Behind a four-wheeled carrier robot runs a 25 mm square steel bar that holds a contact edge and catches the robot if it rears up. Two of these pieces, 100 a year in all, join it to the frame's side rails. The datum is the rear lower edge of a rail, a 30 mm square steel tube. The bar's front face is 142.5 mm behind it and its middle 63 mm below. A deck's side skirt hangs 7 mm outside the rail, and its rear skirt, 6.5 to 8 mm behind the rail's end, reaches down to 2.5 mm above the datum. If the robot rears, the ground pushes up on the bar with about 830 N, perhaps all at one end. The bar is 740 mm long; the middles of the two pieces are 535 mm apart, so each end of the bar stands 102.5 mm outside them.

An upward push 155 mm behind the rail is plain bending in a vertical plane, so one upright plate does the job. I laser cut it from 5 mm S235 and weld it flat on the rail's outer wall, where it fits inside the 7 mm under the skirt.

It laps the rail by up to 43 mm in length and 19 mm in height. Just behind the rail the top edge drops to 1 mm below the datum, so that it passes under the rear skirt. The depth it loses there is made up below: the plate is about 35 mm deep at that point. With the whole 830 N at one end of the bar, the nearer hanger takes more than that, as the bar levers on it: 830 × (535 + 102.5) / 535 = 989 N. Then 989 × 152 = 150 N m gives about 147 N/mm², against a yield of 235.

The moment falls toward the bar, so the plate tapers to 22 mm, which still fits the bar's 25 mm face for welding.

CAD program (OpenSCAD, mm):

```openscad
// Tail hanger. About the rear lower edge of a side rail, whose outer wall it laps. The bar that it carries also catches the robot if it rears.

$fn = 96;

CRADLE = 25;
TAIL_BAR_Y = 1070;
TAIL_BAR_Z = 122;
HANGER_LAP = 43;
HANGER_DEEP = [34, 22];  // at the rail and at the bar
TUBE = 30;
FRAME_Z = 200;
FRAME_REAR = 915;
PLATE_T = 5;
PLATE_TOP_Z = 204;
FRAME_LOW = FRAME_Z - TUBE / 2;

reach = TAIL_BAR_Y - CRADLE / 2 - FRAME_REAR;
drop = TAIL_BAR_Z - FRAME_LOW;
top = PLATE_TOP_Z - FRAME_LOW;
root = HANGER_DEEP[0];
tip = HANGER_DEEP[1];

module hanger() {
    linear_extrude(PLATE_T)
        polygon([
            [-HANGER_LAP, top],
            [-HANGER_LAP, 0],
            [-5, -root],
            [reach, drop - tip / 2],
            [reach, drop + tip / 2],
            [3, -1],
            [-4, top]
        ]);
}

hanger();
```
